A gear in a record player waits out of mesh until this pawl catches the turning platter. The datum is a 3.2 mm hole through the gear, 4 mm deep, with heights from the gear's upper face. The platter's axis is at (20, -17). Round it turns a lug of 10 mm radius, 0.8 to 3.6 mm high, whose catching face spans radius 7.5 to 9.4 mm; pinion teeth lie below 0.8 mm, the platter above 7 mm. The pawl swings 10 degrees. A pin reaching up to -6 mm pushes it in the x direction from (-2.8, -19), through a window in the gear, and a fixed wedge, up to -7.7 mm, later pushes it back there. Friction must hold it in between. At rest it holds open a switch blade, 4.4 to 7.2 mm high, near (-15.5, 24.5), and must free it before it can touch the lug. The lug pulls with up to 2 N. Make 100,000 a year.

Four jobs meet in this pawl: catching, being pushed, being reset and working the switch. One acetal moulding does them all, and stands up to the lug's repeated blows.

The plate is 1.8 mm thick and stands on a 6 mm shoulder, 1.8 mm above the gear, so it passes 1 mm over the pinion's teeth. At rest its nose is 12 mm from the platter's axis, 2 mm clear of the lug. Swung out, it is at 8.2 mm and overlaps the catching face by 1.2 mm.

A 3 mm pin goes down through the gear. Its end steps to 2 mm, so that a push nut can hold a light brake spring against the gear's underside.

A 4 x 3 mm peg hangs to -9.5 mm, within reach of both pin and wedge. A tail 29 mm long carries a 3 mm square peg for the blade. With 1.4 mm of overlap there, the switch is free after 3 degrees, while the nose reaches the lug's circle only at 5.

The part in CadQuery (millimetres):

```python
"""Start pawl, drawn about the axis of its hole in the gear.

Heights are from the player's deck: the gear's upper face, the brief's datum, is at CAM_Z = -15.
PAWL, NOSE, SWITCH_PEG and PEG_R are measured from the gear's centre.
"""

from math import atan2, cos, degrees, radians, sin
import cadquery as cq


def polar(r, angle):
    return cq.Vector(r * cos(radians(angle)), r * sin(radians(angle)))


def bearing(v):
    return degrees(atan2(v.y, v.x))


def turned(point, angle, centre):
    arm = cq.Vector(point) - centre
    return centre + polar(arm.Length, bearing(arm) + angle)


DRAFT = 0.6
CAM_Z = -15
PAWL, PAWL_Z, PAWL_TURN, NOSE = cq.Vector(43, 17), (-13.2, -11.4), 10, (55, -1.8)
PEG_R = 45
PEG_Z = -24.5
NUT_Z = -21.3
START_PEG = (-3, 4, 3)
SWITCH_PEG = cq.Vector(27.5, 41.5)
SWITCH_PEG_W = 3


def block(w, length, z0, z1, spot, r, angle=0, draft=DRAFT):
    """A rib or pad that starts at z0."""
    outline = cq.Sketch().rect(w, length).vertices().fillet(r)
    return (
        cq.Workplane("XY")
        .placeSketch(outline)
        .extrude(z1 - z0, taper=draft)
        .rotate((0, 0, 0), (0, 0, 1), angle)
        .translate(spot + cq.Vector(0, 0, z0))
    )


def peg(angle, width, depth, root):
    """It reaches down through the gear, to the pin that pushes it and the wedge that resets it."""
    return block(depth, width, root, PEG_Z, polar(PEG_R - depth / 2, angle) - PAWL, angle=angle, r=0.5)


def pawl():
    """A light spring under the gear brakes it. The spring's push nut goes up to the shoulder on the pin."""
    thickness = PAWL_Z[1] - PAWL_Z[0]
    base = cq.Workplane("XY", origin=(0, 0, PAWL_Z[0]))
    points = [
        cq.Vector(p) - PAWL
        for p in (turned(NOSE, -PAWL_TURN, PAWL), (49.5, 3), (47, 17), (39, 17), (41, -5), (46, -5), (48, -4.2))
    ]
    plate = base.polyline(points).close().extrude(thickness)
    hub = base.circle(6).extrude(thickness)
    pin = (
        base.circle(3 / 2).extrude(NUT_Z - PAWL_Z[0])
        .faces("<Z").workplane().circle(2 / 2).extrude(1)
        .faces("<Z").edges().chamfer(0.25)
    )
    return plate.union(hub).union(pin)


base = cq.Workplane("XY", origin=(0, 0, PAWL_Z[0]))
reach = SWITCH_PEG - PAWL
arm = (
    base.center(reach.x / 2, reach.y / 2)
    .slot2D(reach.Length + 4.4, 4.4, bearing(reach))
    .extrude(PAWL_Z[1] - PAWL_Z[0])
)
boss = base.circle(6 / 2).extrude(CAM_Z - PAWL_Z[0], taper=DRAFT)
switch_peg = block(
    SWITCH_PEG_W, SWITCH_PEG_W, PAWL_Z[1], PAWL_Z[1] + 2.8, reach, angle=bearing(SWITCH_PEG), r=0.3, draft=0
)

result = pawl().union(arm).union(boss).union(peg(*START_PEG, PAWL_Z[0])).union(switch_peg)
```
